Background: a servo motor's wound core sheds about 42 W and has to pass it, with 4.46 N m of peak torque, into the housing. This part surrounds the core. Datum: its front end; x, y from the shaft axis.

Requirements
- Length 51.5, between a front bracket and a rear band
- Core: twelve loose steel segments forming a ring 56.1 across, gauged to within 0.02 either way, from 7.5 to 47.5; it must stay gripped at 95 °C
- Bracket spigot 55.98 x 3 in front, with a 1 mm O-ring in a groove 0.8 deep; band spigot 55.98 x 2 behind
- Steel dowel 2 x 10 at radius 28.5, 30° from x towards y, from 43.5 to 53.5; it lies in a groove in the core's back
- Four M3 tie screws pass at (26.6, -16.4) and quarter turns
- M2.5 x 6 earth screw in the rear end at (-15.7, 26.2)
- Outline inside a 60 square; M5 screws with 8.5 heads on a 70 circle, on the diagonals, are driven past it
- Mass matters; 100,000 a year

The outline is the same from end to end, so I extrude the section in 6063-T6 and saw it. Aluminium is light and carries the heat well.

The section is a 59.5 square with a round-bottomed groove along each corner, which lets the M5 screws and their key pass. The wall is 1.75 at the middle of the flats, and the metal left beside the grooves takes the tie screws, dowel and earth thread.

The bore is 56 for a 56.1 core. An extruded bore is too rough in size for that fit, so it is turned after sawing, to JS6 (0.01 either way). Warmed by 160 K it opens about 0.2, so the ring drops in; at 95 °C about half of the 0.1 grip remains at nominal size, and 0.05 - 0.01 - 0.02 = 0.02 with the widest bore and the smallest ring, so the core stays gripped. A land of 55 bore stops the core at 7.5, with a relief behind it so that the corner seats.

The dowel hole is 8 deep and breaks into the bore, so part of the pin stands in the core's groove. At peak torque it would carry 4.46 / 0.0285 = 156 N if the grip gave nothing.

CAD program (CadQuery, mm):

```python
"""Frame. Extruded stator frame. Origin on its front face; the rear end is at z = -51.5.
Stations are counted rearward from the motor's mounting face, which lies 9.5 in front of this part."""

import cadquery as cq
from math import cos, radians, sin

NECK_END = 9.5
FRAME_END = 61
BODY, FLAT, GROOVE_R, EDGE_R, SEAM = 59.5, 38.4, 6.5, 0.8, 0.15
TIE_AT = (26.6, -16.4)
TIE_HOLE = 3.4
SMALL_D = 2.5
LEAD_IN = 0.3
STACK_AT = 17
CORE_D = 56
LAND_D, LAND_L, LAND_RAMP = 55, 2.5, 1.5  # the core stops on this land in the frame
DOWEL_D = 2
DOWEL_L = 10
DOWEL_PROUD = 2
DOWEL_R = 28.5
DOWEL_TURN = 30
EARTH_AT = (-15.7, 26.2)
EARTH_L = 6
RELIEF_W = 1
RELIEF_H = 0.2


def turned(point, angle):
    a = radians(angle)
    return point[0] * cos(a) - point[1] * sin(a), point[0] * sin(a) + point[1] * cos(a)


def pattern(point, count=4, start=0):
    """A point and its copies at even steps round the shaft."""
    return [turned(point, start + k * 360 / count) for k in range(count)]


EARTH_DRILL, EARTH_THREAD = 2.05, EARTH_L + 1
DOWEL_AT, DOWEL_SEAT, DOWEL_CHIP_ROOM = turned((DOWEL_R, 0), DOWEL_TURN), DOWEL_L - DOWEL_PROUD, 0.8
FRAME_BORE = [  # radius and station, from the rear: lead-in, seat of the core, relief, land, seat of the front spigot
    (CORE_D / 2 + LEAD_IN, FRAME_END), (CORE_D / 2, FRAME_END - 2 * LEAD_IN), (CORE_D / 2, STACK_AT + 1.5 * RELIEF_W),
    (CORE_D / 2 + RELIEF_H, STACK_AT + RELIEF_W / 2), (CORE_D / 2 + RELIEF_H, STACK_AT), (LAND_D / 2, STACK_AT), (LAND_D / 2, STACK_AT - LAND_L),
    (CORE_D / 2, STACK_AT - LAND_L - LAND_RAMP), (CORE_D / 2, NECK_END + 2 * LEAD_IN), (CORE_D / 2 + LEAD_IN, NECK_END)]

length = FRAME_END - NECK_END

bore = (
    cq.Workplane("XZ")
    .polyline([(0, -length), *[(r, NECK_END - station) for r, station in FRAME_BORE], (0, 0)])
    .close()
    .revolve(360, (0, 0), (0, 1))
)

frame = (
    cq.Workplane("XY")
    .rect(BODY, FLAT)
    .extrude(-length)
    .union(cq.Workplane("XY").rect(FLAT, BODY).extrude(-length))
    .edges("|Z and (<X or >X or <Y or >Y)")
    .fillet(EDGE_R)
    .edges("|Z")
    .edges(cq.selectors.BoxSelector((-FLAT / 2 - 0.1, -FLAT / 2 - 0.1, -length), (FLAT / 2 + 0.1, FLAT / 2 + 0.1, 0)))
    .fillet(GROOVE_R)
    .faces("|Z")
    .edges()
    .chamfer(SEAM)
    .cut(bore)
    .pushPoints(pattern(TIE_AT))
    .circle(TIE_HOLE / 2)
    .cutBlind(-length)
)

# seat of the dowel, two thirds of which lie in the wall, and tapped hole for the earth screw
frame = (
    frame.copyWorkplane(cq.Workplane("XY", origin=(0, 0, -length)))
    .moveTo(*DOWEL_AT)
    .circle(DOWEL_D / 2)
    .cutBlind(DOWEL_SEAT)
    .moveTo(*DOWEL_AT)
    .circle((DOWEL_D - 0.1) / 2)
    .cutBlind(DOWEL_SEAT + DOWEL_CHIP_ROOM)
    .moveTo(*EARTH_AT)
    .circle(SMALL_D / 2)
    .cutBlind(EARTH_THREAD)
    .moveTo(*EARTH_AT)
    .circle(EARTH_DRILL / 2)
    .cutBlind(EARTH_THREAD + 1.5)
)

result = frame
```
